Soft pads line the jaws of a robot gripper that handles cups, handles and tools at a coffee counter.

Datum: the jaw's tip, measured back along its flat gripping face.
- The face is 18 mm wide at the tip, 42 mm at 29 mm back and about 51 mm at 82 mm back, where it ends.
- With the gripper shut, the two jaw faces stand 4 mm apart. The pads must then just meet.
- Things are held mostly in the front 60 mm.
- Each pad presses with 60 N; the pair must hold 1 kg without slipping, also when wet.
- Coffee, milk fat and cleaning agents get on it.
- It wears, and is replaced in the field.

The gap settles the thickness: two pads of 2 mm fill 4 mm. That is a stock sheet, so the pad is laser-cut flat from nitrile rubber, which stands fats and oils better than natural rubber.

To hold 1 kg between two pads at 60 N needs a friction coefficient of only 9.8 / 120 = 0.08. A plain surface is enough even when wet, and wipes clean more easily than a ribbed one.

The pad covers the front 65 mm, where things are gripped. Its sides follow the jaw's taper 0.5 mm inside the edge, so they don't catch and peel. It runs right to the tip, so small things can be picked up there. Corners are rounded by 2 mm for the same reason as the inset. It is glued on over its whole area and can be peeled off when worn.

CAD program (CadQuery, mm):

```python
"""Finger pad. x runs forward from the wrist yaw axis: the jaw's tip, the brief's datum, is at x = 200. The pad is glued to the jaw's face at y = 2 and grips at y = 0."""

import cadquery as cq

TIP_X = 200                                 # wrist yaw axis to the fingertips
SHORT_DRUM = 45
GRIP_BACK = 37
GRIP_FACE = GRIP_BACK + SHORT_DRUM
FLANGE_T = 6
BEAM_X = GRIP_FACE + FLANGE_T
BEAM_T = 5
RAIL_X = BEAM_X + BEAM_T
BLOCK_H = 10
CARRIAGE_X = RAIL_X + BLOCK_H
CARRIAGE_T = 6
FINGER_X = CARRIAGE_X + CARRIAGE_T
FINGER_END = 171
FINGER_HALF = [(FINGER_X, 26), (FINGER_END, 21), (TIP_X, 9)]
PAD_T, PAD_X = 2, 135


def pad_outline():
    (x0, z0), (x1, z1), (x2, z2) = FINGER_HALF
    edge = [(PAD_X, z1 + (z0 - z1) * (x1 - PAD_X) / (x1 - x0) - 0.5), (x1, z1 - 0.5), (x2, z2 - 0.5)]
    return [(x, -z) for x, z in edge] + edge[::-1]


def make_finger_pad():
    return (
        cq.Workplane("XZ", origin=(0, PAD_T, 0))
        .polyline(pad_outline())
        .close()
        .extrude(PAD_T)
        .edges("|Y")
        .fillet(2)
    )


result = make_finger_pad()
```
